An upright freezer's cabinet stands on a machine base 446 mm high. This part is the base's left side, and carries half of the loaded 463 kg: at most 463 × 9.81 / 2 = 2,270 N.

Measure from the centre plane, the cabinet's front (y rearward) and the ground.

- Below: a pan with upturned edges, top at z 140. Its left edge is 4 mm thick, runs from y -110 to 840.5, and has its outside at x -411, and M6 nuts at y 165 and 675, z 115. Its rear edge spans y 844.5 to 848.5, from x -403 inward.
- Above: the cabinet's deck at z 446, with M6 nuts over it at x -396, y 130 and 730.
- Front panel from y 1.5 forward and rear grille from y 848.5 rearward. Each is held by M4 screws at x -394, z 160 and 400, driven from outside.

The cabinet's wall above ends at x -413; stay flush with it. Dry room air. Quantity: 1,500 a year.

The space between the pan's edge and the cabinet's outer face is 413 - 411 = 2 mm, so the side is one 2 mm sheet of DC01 that laps flat over the pan. It is laser-cut, folded and powder coated.

Three edges turn in by 30 mm. The front and rear flanges start at z 140, so their lower ends stand on the pan's edges and pass the weight down. The two M6 screws, in 6.6 mm holes, then mainly hold the side in place. The top flange lies under the deck and takes its two screws from below.

The front panel and grille are screwed on from outside, when nobody can hold a nut behind them. The end flanges therefore have 5.4 mm holes for clinched M4 nuts.

Top and end flanges stay 2 mm apart at the corners, so each folds without touching the next. The bends have a 2 mm inside radius. A vent slit, 5 × 270 mm, stands at y 790.

CAD program (OpenSCAD, mm):

```openscad
// Left base side.

$fn = 96;

WIDTH = 826;
DEPTH = 850;
HEIGHT = 1966;
BODY_H = 1520;
HW = WIDTH / 2;
FLANGE = 30;
DECK_BOLTS = [[396, 130], [396, 730]];
CASTOR_H = 100;
PAN_T = 4;
SIDE_T = 2;
PANEL = 1.5;
FLOOR = CASTOR_H + PAN_T;
BASE_TOP = HEIGHT - BODY_H;
BASE_BACK = DEPTH - PANEL;
SIDE_SCREW_Y = [165, 675];
SIDE_SCREW_Z = 115;
PANEL_SCREWS = [[394, 160], [394, 400]];
VENT = [790, 257];
VENT_L = 270;
VENT_W = 5;
eps = 0.1;

// Closed sheet section between two outer corners, bent at a radius of one thickness.
module folded(low, high) {
    bend = 2 * SIDE_T;

    module core()
        translate(low + [bend, bend])
            square(high - low - 2 * [bend, bend]);

    difference() {
        offset(r = bend) core();
        offset(r = bend - SIDE_T) core();
    }
}

// Side wall with the top flange, seen from the front.
module top_section() {
    intersection() {
        folded([HW - 2 * FLANGE, CASTOR_H - FLANGE], [HW, BASE_TOP]);
        translate([HW - FLANGE, CASTOR_H])
            square([FLANGE + 1, BASE_TOP - CASTOR_H + 1]);
    }
}

// Side wall with the front and back flanges, seen from above.
module wall_section() {
    intersection() {
        folded([HW - 2 * FLANGE, PANEL], [HW, BASE_BACK]);
        translate([HW - FLANGE, 0])
            square([FLANGE + 1, DEPTH]);
    }
}

module wall() {
    difference() {
        union() {
            translate([0, BASE_BACK - 2 * SIDE_T, 0])
                rotate([90, 0, 0])
                    linear_extrude(BASE_BACK - PANEL - 4 * SIDE_T)
                        top_section();
            translate([0, 0, FLOOR + 36])
                linear_extrude(BASE_TOP - 2 * SIDE_T - FLOOR - 36)
                    wall_section();
        }

        for (y = SIDE_SCREW_Y)
            translate([HW + eps, y, SIDE_SCREW_Z])
                rotate([0, -90, 0])
                    cylinder(d = 6.6, h = 6);

        for (p = DECK_BOLTS)
            translate([p[0], p[1], BASE_TOP - 6])
                cylinder(d = 6.6, h = 6 + eps);

        for (p = PANEL_SCREWS)
            translate([p[0], 0, p[1]])
                rotate([-90, 0, 0])
                    cylinder(d = 5.4, h = DEPTH);

        // vent slit
        hull()
            for (s = [-1, 1])
                translate([HW - SIDE_T - eps, VENT[0], VENT[1] + s * (VENT_L - VENT_W) / 2])
                    rotate([0, 90, 0])
                        cylinder(d = VENT_W, h = SIDE_T + 2 * eps);
    }
}

mirror([1, 0, 0]) wall();
```
